The roller brush of a solar panel washer is a tufted sleeve, 1,320 mm long with a 50 mm bore and a mass of 2.1 kg, glued onto a core that must keep it straight. A plug enters each end of the core by 30 mm. The plug's 4 mm collar covers the core's end face and finishes level with the sleeve. A 6 mm pin crosses core and plug 24 mm in from the collar's outer face. Bearings carry the roller 1,443 mm apart. It turns at 500 rpm with a peak torque of 5 N m, in water. Core and sleeve are thrown away together when the bristles wear out, so it should be cheap; new robots take 400 a year.

A wear part should cost little, so the core is stock 6063-T6 tube, 50 x 2 mm, sawn to length and cross-drilled in a jig, with no further machining and no coating under the glued sleeve.

Stiffness is the test. The tube weighs 1.1 kg, so with its sleeve it carries 31 N. Its second moment of area is 87,000 mm⁴, and over 1,443 mm it sags about 0.2 mm, which bristles do not notice.

The length is 1,312 mm: the sleeve's 1,320 less two 4 mm collars. The pin holes lie 20 mm from each end, square through both walls. At 5 N m the pin pushes on each wall with about 104 N, and 104 / (6 x 2) is 9 MPa, so 2 mm of wall is enough even if the glue at the plug gives way.

The part in build123d (millimetres):

```python
"""Brush core."""

from build123d import *

CORE_D = 50
CORE_WALL = 2
ROLLER_L = 1320
CORE_COLLAR = 4
CORE_PIN = 6
CORE_PIN_AT = 24
CORE_L = ROLLER_L - 2 * CORE_COLLAR
SIDES = (-1, 1)


def aim(at, way, x_dir=None):
    """A place whose z axis points along way."""
    return Location(Plane(at, x_dir or ((0, 1, 0) if abs(way[0]) > 0.9 else (1, 0, 0)), way))


with BuildPart() as core:
    Cylinder(CORE_D / 2, CORE_L)
    Hole(CORE_D / 2 - CORE_WALL, CORE_L)
    with Locations(*[aim((0, 0, e * (ROLLER_L / 2 - CORE_PIN_AT)), (1, 0, 0)) for e in SIDES]):
        Hole(CORE_PIN / 2, CORE_D)

result = core.part
```
